Inside a hollow piston rod, a thin tube carries oil to the cylinder's front chamber, and the gap around the tube carries oil to the rear chamber. Design the fitting that ends the tube at the front and keeps the two flows apart.

The datum is the plane of the front chamber's holes: six of 1 mm, drilled radially into the rod's 7.5 mm bore. The rear chamber's six 1 mm holes are 13.5 mm aft and must stay open to the gap. The tube is 304 stainless, 5 mm outside and 4 mm inside, and its end lies 6.5 mm aft of the datum. It is held lengthwise at its far end. Ahead of the fitting the bore is free and open to the air.

Either chamber can be at 41 bar, or 61.5 at proof, with the other near zero. Flow is 1.5 l/min, and the oil is mineral, at -54 to +82 °C. Stock O-rings are 5.5 mm bore by 1.2 mm cord. Yearly need: 300.

The fitting needs two seals, one each side of the front holes: the aft one parts the two flows, and the forward one keeps oil from the air. It is turned from 304, like the tube, so that the two braze well.

The body is 7.4 mm, a slip fit in the bore. O-ring grooves 5.6 mm across lie 5 mm each side of the datum and squeeze the cord by 21%. Between them a 4 mm wide groove collects oil from a 2.5 mm cross hole and spreads it to all six rod holes. A 3 mm bore feeds the cross hole and stops short of the closed front end.

The tube sits 4 mm deep in a 5.05 mm socket. At proof, pressure on the bore pushes with at most 44 mm² × 6.15 MPa = 272 N, only 4.3 MPa on the brazed area. The fitting ends 10.5 mm aft, clear of the rear chamber's holes. Both ends are chamfered.

CAD program (build123d, mm):

```python
"""Tube front end."""

from collections import namedtuple
from math import radians, tan
from build123d import *

EDGE = 0.5  # lead-in chamfers
DRILL_POINT = 140
SMALL_GROOVE = 1.7
HEAD_Y = 204
HEAD_L = 63
FIRST_GALLERY, GALLERY_PITCH = 10, 9
GALLERIES = [FIRST_GALLERY + k * GALLERY_PITCH for k in range(5)]
FRONT_RETURN, REAR_CHAMBER, PRESSURE, FRONT_CHAMBER, REAR_RETURN = GALLERIES
PORT_SEAL_DEPTH = 2.4
PORT_CONE_ANGLE = 12
TAIL_THREAD_L, TAIL_GALLERY_W, OIL_HOLE = 13, 4, 2.5
ROD_REAR = HEAD_Y + HEAD_L + TAIL_THREAD_L
TAIL_GALLERIES = [HEAD_Y + y for y in (REAR_CHAMBER, FRONT_CHAMBER)]
TUBE_END_D = 7.4
TUBE_GROOVE_D = 5.6
TUBE_COLLAR_D = 8.4
TUBE_COLLAR_L = 3
TUBE_SEAT = 24.5
TUBE_RING_AT, TUBE_END_L, TUBE_SOCKET_D, TUBE_SOCKET_L, TUBE_END_BORE, TUBE_STUB = 5, 10.5, 5.05, 4, 3, 8
TUBE_COLLAR_AT = ROD_REAR - TUBE_SEAT - TAIL_GALLERIES[1]
Drilling = namedtuple("Drilling", "name at way steps")
UP = (0, 0, 1)
RECESS_W = 4.2
RECESS = 0.6
RECESS_RAMP = 14
SEAL_RAMP = 30


def ramp_l(large_d, small_d, angle=SEAL_RAMP):
    return (large_d - small_d) / 2 / tan(radians(angle))


def cone_foot_d(d):
    return d - 2 * PORT_SEAL_DEPTH * tan(radians(PORT_CONE_ANGLE))


def half_section(points, plane=Plane.XZ):
    """Half the section of a round piece, from (diameter, length) points."""
    with BuildSketch(plane) as section:
        Polygon(*[(d / 2, z) for d, z in points], align=None)
    return section.sketch


def ring_section(inner, outer, start, end, plane=Plane.XZ):
    return half_section([(inner, start), (outer, start), (outer, end), (inner, end)], plane)


def cut_groove(d0, d1, middle, width, plane=Plane.XZ):
    revolve(ring_section(d0, d1, middle - width / 2, middle + width / 2, plane), Axis(plane.origin, plane.y_dir), mode=Mode.SUBTRACT)


def cut_cross_hole(d, z, about=(90, 0, 0)):
    with Locations(Location((0, 0, z), about)):
        Cylinder(d / 2, 40, mode=Mode.SUBTRACT)


def point_l(d):
    return d / 2 / tan(radians(DRILL_POINT / 2))


def cut_holes(holes):
    for hole in holes:
        mouth = Plane(hole.at, z_dir=hole.way)
        plane = Plane(hole.at, x_dir=mouth.x_dir, z_dir=-mouth.y_dir)
        for kind, size, depth in hole.steps:
            d = size.d if kind == "tap" else size
            if kind == "sink":
                points = [(0, depth), (d, depth), (0, depth + d / 2)]
            elif kind == "lead":
                points = [(0, depth), (d, depth), (d - 2, depth + ramp_l(2, 0)), (0, depth + ramp_l(2, 0))]
            elif kind == "cone":
                points = [(0, 0), (d, 0), (cone_foot_d(d), depth), (0, depth + cone_foot_d(d) / 2)]
            elif kind == "recess":
                flat, foot = RECESS_W / 2, RECESS_W / 2 + ramp_l(2 * RECESS, 0, RECESS_RAMP)
                points = [(0, depth - foot), (d - 2 * RECESS, depth - foot), (d, depth - flat), (d, depth + flat), (d - 2 * RECESS, depth + foot), (0, depth + foot)]
            else:
                points = [(0, -0.5), (d, -0.5), (d, depth), (0, depth + point_l(d) * (kind == "drill"))]
            revolve(half_section(points, plane), Axis(hole.at, hole.way), mode=Mode.SUBTRACT)


def tube_end_outline(collar):
    """From the socket's mouth to the closed end; 0 is the oil hole."""
    stub = [(TUBE_END_D, TUBE_STUB - EDGE), (TUBE_END_D - 2 * EDGE, TUBE_STUB)]
    end = TUBE_COLLAR_AT + TUBE_COLLAR_L
    ring = [(TUBE_END_D, TUBE_COLLAR_AT), (TUBE_COLLAR_D, TUBE_COLLAR_AT), (TUBE_COLLAR_D, end - EDGE), (TUBE_COLLAR_D - 2 * EDGE, end)]
    return [(TUBE_END_D - 0.6, -TUBE_END_L), (TUBE_END_D, -TUBE_END_L + EDGE), *(ring if collar else stub)]


TUBE_END_GROOVES = [(TUBE_GROOVE_D, -TUBE_RING_AT, SMALL_GROOVE), (TUBE_GROOVE_D, 0, TAIL_GALLERY_W), (TUBE_GROOVE_D, TUBE_RING_AT, SMALL_GROOVE)]
TUBE_END_HOLE = Drilling("socket", (0, 0, -TUBE_END_L), UP, [("drill", TUBE_END_BORE, TUBE_END_L + 2), ("flat", TUBE_SOCKET_D, TUBE_SOCKET_L)])
collar = False

outline = tube_end_outline(collar)
with BuildPart() as end:
    revolve(half_section([(0, outline[0][1]), *outline, (0, outline[-1][1])]), Axis.Z)
    for d, z, width in TUBE_END_GROOVES:
        cut_groove(d, TUBE_COLLAR_D, z, width)
    cut_holes([TUBE_END_HOLE])
    cut_cross_hole(OIL_HOLE, 0)

result = end.part
```
